Each end of a permanent-magnet rotor needs a closing disc, so 1,200 a year. It keeps the magnets from creeping out and gives a place to correct imbalance.

The rotor is 108.6 mm across and turns at 1,500 rpm in a 110 mm bore. Its magnets, eight at each end, are flat blocks 28 mm wide; their outer faces lie 50.45 mm from the centre. Between them are eight 8 mm holes on a 74 mm circle. The shaft is 55 mm, and the disc must stay put on it without play. A stop on the shaft backs the disc, and will be placed to suit its thickness. The disc must not short the magnets' flux. Expect 100 °C.

Ordinary steel across the magnets' ends would carry flux from pole to pole, so the plate is 304 stainless. A flat disc of 5 mm is quickly laser cut. A laser edge is too rough for a press fit, so the bore is cut small and then bored to 54.94 mm, 0.06 mm under the shaft.

The magnets' outer corners lie at √(50.45² + 14²) = 52.4 mm. An outside diameter of 106 mm just covers them and leaves 2 mm to the stator bore.

Eight 6 mm holes lie on the 74 mm circle. To balance, those on the heavy side are opened out, no deeper than the plate. One edge of the bore has a 0.5 mm chamfer, which leads the plate onto the shaft.

The part in CadQuery (millimetres):

```python
"""Balance plate."""

import cadquery as cq

LEAD_IN = 0.5
SEAT_D = 55
POLES = 8
ROTOR_PRESS = 0.06
VENT_PCD = 74
PLATE_D = 106
PLATE_T = 5
BALANCE_HOLE = 6
ROTOR_BORE = SEAT_D - ROTOR_PRESS

plate = (
    cq.Workplane("XY")
    .circle(PLATE_D / 2)
    .circle(ROTOR_BORE / 2)
    .extrude(PLATE_T)
    .faces(">Z")
    .edges(cq.selectors.RadiusNthSelector(0))
    .chamfer(LEAD_IN)
    .faces(">Z")
    .workplane()
    .polarArray(VENT_PCD / 2, 180 / POLES, 360, POLES)
    .hole(BALANCE_HOLE)
)

result = plate
```
